Background: two suction hoses bring water and grit up to a common riser on a tank cleaning robot. This part is the branch that each hose's cuff grips.

- Riser: aluminium tube, 75 mm outside and 67 mm bore, upright. Each port is bored 40.3 mm across. Its axis meets the riser's axis and falls 22° below level on the way out.
- Cuff: rubber, 37.6 mm bore, stretched on and held by a band clamp. It grips 21 mm, and the branch ends 77 mm from the riser's axis, measured along the port.
- The passage through the cuff is 34 mm.
- Flow: 15 m³/h inward, at up to 0.5 bar of suction.
- The joint to the riser must be tight and stiff enough for a hose that is tugged about.
- Yearly need: 40.

Since the riser is aluminium tube, I weld in a branch of the same kind: 6061, 40 mm outside and 34 mm bore. It slips into the 40.3 mm port, and its bore matches the cuff's passage, so there is no step for grit. At 15 m³/h the water runs at 4.6 m/s.

The inner end is one flat saw cut at 22°, which stands upright in the riser. A curved saddle would follow the bore more closely but needs another set-up. The flat cut still ends within the riser's wall at its sides and stands less than 6 mm into the flow in the middle.

The outer 22 mm are turned to 38 mm, which stretches the cuff by 0.4 mm and leaves a 2 mm wall. The shoulder lies 1 mm behind the cuff. On the underside, where the riser reaches furthest along the branch, 6 mm of plain tube remain for the weld.

The model, in CadQuery:

```python
"""Riser stub. z runs outward along the port from the riser's axis, and +x is the upper side."""

import cadquery as cq

SPIGOT_D, SPIGOT_WALL = 38, 2  # for 38 mm suction hose
SPIGOT_BORE = SPIGOT_D - 2 * SPIGOT_WALL
CUFF_GRIP = 21
STUB_DIP = 22
STUB_START = 30
STUB_END = 77
STUB_D, STUB_SEAT = 40, STUB_END - CUFF_GRIP - 1

stub = (
    cq.Workplane("XY", origin=(0, 0, STUB_START - 10))
    .circle(STUB_D / 2)
    .extrude(STUB_SEAT - (STUB_START - 10))
    .faces(">Z")
    .edges()
    .chamfer(0.3)
    .faces(">Z")
    .workplane()
    .circle(SPIGOT_D / 2)
    .extrude(STUB_END - STUB_SEAT)
    .faces(">Z")
    .edges()
    .chamfer(0.6)
    .faces(">Z")
    .workplane()
    .hole(SPIGOT_BORE)
)

below = (
    cq.Workplane("XY", origin=(0, 0, STUB_START))
    .transformed(rotate=(0, STUB_DIP, 0))
    .rect(2 * STUB_D, 2 * STUB_D)
    .extrude(-STUB_D)
)

result = stub.cut(below)
```
